Inside a small drone's metal body, a lithium pack and its plugs must not touch metal. Datum: the body's axis; the steel deck's underside at z = 0.
- Bore 69.8 mm square, its corners of 2.8 mm radius; hatch at z = -16.6.
- Pack: 53 x 66 x 13.8 mm, toward +x, lifted out downward. Foam above it and a film below already insulate those faces. From its -x end come two 3 mm leads at y = 17.5 and seven 1 mm wires at y = -18.4. Two 0.6 mm sensor wires leave above it at y = -22.
- Balance plug: 5.7 x 19.8 mm at (-30.4, -23.3), 7.8 mm high. It stands on the steel hatch, mouth down.
- Power socket at (-28.4, 0): live cups reach z = -0.8. Its flange, 12 mm in x and 26 mm in y with its top at z = -8.5, hangs on 4.2 mm posts at y = ±10.25 and can carry this part.
- Hatch posts, 5 mm hexagons, at (-24.5, -26.5) and (-24.5, 30).
- Supply leads rise at (-31.4, ±18.2).
- The pack's 3 mm leads go down through a grommet in the hatch, 12 mm across, at (-28.4, 17.5); its top is at z = -15.1.
- 300 a year.

One printed PETG frame insulates the pack's sides and the power socket's cups, and holds the balance plug off the bore. It is 69.2 mm square, 0.3 mm clear of the bore on each side, and 16 mm high, so it ends 0.6 mm above the hatch. The pack's pocket is 53.6 x 66.6 mm. A 1.2 mm divider separates it from a well for plugs and posts.

The live cups stop 0.8 mm below the deck, so a 0.75 mm roof fits between them. Two ribs run down to z = -8.5 and stand on the socket's flange; they hold the frame up without screws.

The divider has two gates, 9 mm wide and open below, so the pack comes out with its leads attached. A notch at its top, 3 mm wide, passes the sensor wires. The outer wall of the well remains only beside part of the balance plug; the rest is open for the supply leads. It prints with the roof on the bed, and every height is a whole number of 0.25 mm layers.

The frame alone can't keep the balance plug off all metal. The plug leaves downward with the pack, so no floor can hold it off the steel hatch, and the 0.16 mm between it and the hatch post at (-24.5, -26.5) is too little for a printed wall. Both places therefore need polyimide tape, 0.06 mm thick. The hatch's designer is asked for a piece of 7 x 21 mm, centred under the plug; the frame ends well above it. The post's designer is asked for one turn round the lowest 10 mm of that post, lapped on the side away from the plug, which leaves 0.10 mm of air.

The model, in FreeCAD:

```python
"""Battery box. A frame under the deck, z = 0 at its top. It keeps the pack's sides off the metal and the balance plug off the bore, and roofs the power socket, whose flange holds it up"""

import FreeCAD as App
import Part
from FreeCAD import Vector

CORE = 76.2
CORE_WALL = 3.2
PLATE_T = 3
GRIP_T = 1
DECK_T = 1.5
DECK_CUT = (-29.2, 15)
STANDOFF_D = 4.2
SOCKET_POST_L = 10
POST_SHORT = 0.1
POST_L = 16.5
POWER_PADS = [(-31.4, -18.2), (-31.4, 18.2)]
PACK_W = 53
PACK_L = 66
PACK_PLAY = 0.3
SENSOR_AT = (-3, -22)
SENSOR_WAY = 3
SENSOR_WAY_H = 1.25
BOX_WALL, BOX_ROOF, BOX_SKIRT, BOX_PLAY, BOX_R = 1.2, 0.75, 3.5, 0.3, 2.6
BOX_GATES, BOX_GATE_W = (-18.4, 17.5), 9  # for the balance lead and the main leads
XT60_AT = (-28.4, 0)
XT60_FLANGE_T = 2.5
XT60_SCREWS = 20.5
POWER_LEAD_D = 3
POWER_PLUG_DROP = 7
Z_BOTTOM = POWER_PLUG_DROP + GRIP_T
Z_CORE = Z_BOTTOM + PLATE_T
Z_DECK = Z_CORE + POST_SHORT + POST_L
Z_LEDGE = Z_DECK + DECK_T
Z_FLANGE = Z_LEDGE - SOCKET_POST_L - XT60_FLANGE_T
BOX_H = Z_DECK - Z_CORE - 2 * BOX_PLAY
CORE_INSIDE = CORE - 2 * CORE_WALL
BOX_SIDE = CORE_INSIDE - 2 * BOX_PLAY
PACK_X = (BOX_SIDE - PACK_W) / 2 - BOX_WALL - PACK_PLAY


def socket_post_places():
    return [(XT60_AT[0], XT60_AT[1] + side * XT60_SCREWS / 2) for side in (-1, 1)]


def block_under(x, y, z, length, width, height):
    """A block from x on, centred on y, with its top at z"""
    return Part.makeBox(length, width, height, Vector(x, y - width / 2, z - height))


def rounded_block(x, length, width, radius):
    """A block of the box's full height with rounded upright edges"""
    block = block_under(x, 0, 0, length, width, BOX_H)
    upright = [e for e in block.Edges if e.BoundBox.ZLength > BOX_H / 2]
    return block.makeFillet(radius, upright)


room_w, room_l = PACK_W + 2 * PACK_PLAY, PACK_L + 2 * PACK_PLAY
divider = PACK_X - room_w / 2 - BOX_WALL
well_end = POWER_PADS[0][1] - POWER_LEAD_D

box = rounded_block(-BOX_SIDE / 2, BOX_SIDE, BOX_SIDE, BOX_R)
box = box.cut(rounded_block(PACK_X - room_w / 2, room_w, room_l, BOX_R - BOX_WALL))
well_w = divider + BOX_SIDE / 2 - BOX_WALL
box = box.cut(rounded_block(divider - well_w, well_w, BOX_SIDE - 2 * BOX_WALL, BOX_PLAY))
box = box.cut(Part.makeBox(CORE, CORE, BOX_H, Vector(divider - CORE, well_end, -BOX_H)))

roof = block_under(-BOX_SIDE / 2, XT60_AT[1], 0, divider + BOX_SIDE / 2, 2 * DECK_CUT[1] - 1, BOX_ROOF)
for x, y in socket_post_places():
    roof = roof.cut(Part.makeCylinder(STANDOFF_D / 2 + BOX_PLAY, BOX_ROOF, Vector(x, y, -BOX_ROOF)))

rib_l = divider - XT60_AT[0] - STANDOFF_D / 2 - 2 * BOX_PLAY
rib_h = Z_DECK - Z_FLANGE - XT60_FLANGE_T
ribs = [block_under(divider - rib_l, y, 0, rib_l, STANDOFF_D, rib_h) for x, y in socket_post_places()]
box = box.multiFuse([roof] + ribs).removeSplitter()

for y in BOX_GATES:
    box = box.cut(block_under(divider - 2 * BOX_WALL, y, -BOX_SKIRT, 4 * BOX_WALL, BOX_GATE_W, BOX_H))
box = box.cut(block_under(divider - 2 * BOX_WALL, SENSOR_AT[1], 0, 4 * BOX_WALL, SENSOR_WAY, SENSOR_WAY_H))

result = box
Part.show(result)
```
